- Anchors the outer end of a way bellows inside a sheet-metal end box.
- Datum: the middle one of the bellows' three fixing holes.
- Bellows: a 4 mm steel end frame with 5.5 mm holes at 0 and ±200 along a vertical line. Its M5 screws come out 4 mm behind the frame.
- Box: a flat wall of 2 mm 304 stainless, painted after welding. Nothing may show or stick out on its outside.
- The frame may stand up to 10 mm off the wall.
- Load: a 2.6 kg bellows, pulled and pushed by a head that moves at 0.8 m/s.
- Coolant mist. 300 a year.

A 2 mm wall is too thin for M5 threads, and nuts or screw ends would show outside. A strip welded to the inside of the wall solves both.

It is 6 mm thick. The screws come 4 mm out of the frame, which is five turns of thread, and stop 2 mm short of the wall. The frame then stands 6 mm off the wall, within the 10 mm allowed.

One strip, 420 × 20 mm, carries all three threads, so their spacing doesn't depend on the welding. It leaves 7.5 mm of metal beside each thread and 10 mm from the outer holes' centres to the ends. The corners have a 3 mm radius. It is laser-cut flat from 304, the same steel as the box, so it welds without mixing metals and is painted with it.

CAD program (CadQuery, mm):

```python
"""Bellows cleat. Welded inside an end box."""

import cadquery as cq

CLEAT_W, CLEAT_T = 20, 6

spots = [(0, -200), (0, 0), (0, 200)]

result = (
    cq.Workplane("XY")
    .rect(CLEAT_W, 2 * spots[-1][1] + CLEAT_W)
    .extrude(CLEAT_T)
    .edges("|Z")
    .fillet(3)
    .faces(">Z")
    .workplane(origin=(0, 0, CLEAT_T))
    .pushPoints(spots)
    .hole(5)
)
```
